Two a year: the front plate of a small gear pump, between the pump's case and the manifold that it is bolted to.

Datum is the middle of the case face, which measures 42 (x) by 47.2 (y) mm. Four M4 screws pass through at (±16, ±18). Dowels of 3 mm stand 4 mm out of the case at (−17.3, 5) and (17.3, −3). The gears, module 1 with 16 teeth, turn on shafts at (0, ±8). Their journals are 5.985 mm thick, reach 6.6 mm into your plate, have a 0.5 mm fillet at the gear, and run in pressed bushes 6 × 8 × 6.

The gear pockets have a 9.06 mm radius. Inlet and outlet lie at (±9, 0) and go on into the manifold at the same places, through 3.5 mm holes. Both faces must seal at 1.75 MPa. Oil trapped between meshing teeth needs a way out.

The plate is a bearing housing, a gear side face and a port plate in one. I mill it from 7075, 9 mm thick, and ream the bush bores and dowel holes in the same setting, because they place the gears.

The bush bores are 7.2 mm deep and leave a 1.8 mm floor. The bushes sit 0.5 mm below the face, so the fillets on the shafts don't rub on them.

An oval groove follows both gear pockets at a 12.9 mm radius and takes a 35 × 1 mm O-ring. At 0.75 mm deep it squeezes the cord by a quarter. Round seats of the same depth seal the two ports on the manifold's side.

For the trapped oil, a pocket 4 mm wide and 0.5 mm deep leads from each port toward the mesh. The two stop 2.6 mm apart, and that land separates inlet from outlet.

CAD program (CadQuery, mm):

```python
"""Pump port cover. The origin is the middle of the manifold's face; the case face, the brief's datum, lies at z = 9."""

import cadquery as cq

SEAT_D, SEAT_H = 6.2, 0.75  # recess for a 4 x 1 O-ring
EDGE, LEAD_IN = 0.5, 0.3
PORT_X = 9
PORT_D = 3.5
PUMP_W, PUMP_H, PUMP_CORNER = 42, 47.2, 4
PORT_COVER_T = 9
PUMP_MODULE = 1
PUMP_TEETH = 16
PUMP_AXIS = PUMP_MODULE * PUMP_TEETH / 2  # middle to each shaft
PUMP_SCREWS = [(x, y) for x in (-16, 16) for y in (-18, 18)]
PUMP_DOWELS = [(-17.3, 5), (17.3, -3)]  # the plates go together one way only
DOWEL_D, DOWEL_DEPTH = 3, 5
GROOVE_R = 12.9
GROOVE_W = 1.5
TRAP_LAND, TRAP_W, TRAP_H, TRAP_R = 2.6, 4, 0.5, 1  # two pockets let out the oil that is trapped between the meshing teeth, and the land between them parts inlet from outlet
BUSH_OD = 8
BUSH_HOLE = 7.2
CLEAR = {2: 2.4, 2.5: 2.9, 3: 3.4, 4: 4.5, 5: 5.5}

PUMP_SHAFTS = [(0, PUMP_AXIS), (0, -PUMP_AXIS)]  # drive gear, idler
PUMP_PORTS = [(-PORT_X, 0), (PORT_X, 0)]  # outlet, inlet
TRAP_L = PORT_X - TRAP_LAND / 2
TRAP_POCKETS = [(side * (PORT_X - TRAP_L / 2), 0) for side in (-1, 1)]
GROOVE_H = SEAT_H

case_face = cq.Workplane("XY", origin=(0, 0, PORT_COVER_T))

# The oval groove for the O-ring round the gears.
groove = (
    case_face
    .slot2D(2 * PUMP_AXIS + 2 * GROOVE_R + GROOVE_W, 2 * GROOVE_R + GROOVE_W, 90)
    .slot2D(2 * PUMP_AXIS + 2 * GROOVE_R - GROOVE_W, 2 * GROOVE_R - GROOVE_W, 90)
    .extrude(-GROOVE_H)
)

# from each port to the land under the mesh
traps = (
    case_face
    .pushPoints(TRAP_POCKETS)
    .rect(TRAP_L, TRAP_W)
    .extrude(-TRAP_H)
    .edges("|Z")
    .fillet(TRAP_R)
)

seats = cq.Workplane("XY").pushPoints(PUMP_PORTS).circle(SEAT_D / 2).extrude(SEAT_H)

cover = (
    case_face
    .rect(PUMP_W, PUMP_H)
    .extrude(-PORT_COVER_T)
    .edges("|Z")
    .fillet(PUMP_CORNER)
    .cut(groove)
    .cut(traps)
    .cut(seats)
    .pushPoints(PUMP_SCREWS)
    .hole(CLEAR[4])
    .pushPoints(PUMP_PORTS)
    .hole(PORT_D)
    # holes of H7, reamed or bored, with a lead-in
    .pushPoints(PUMP_DOWELS)
    .cskHole(DOWEL_D, DOWEL_D + 2 * LEAD_IN, 90, DOWEL_DEPTH)
    .pushPoints(PUMP_SHAFTS)
    .cskHole(BUSH_OD, BUSH_OD + 2 * EDGE, 90, BUSH_HOLE)
)

result = cover
```
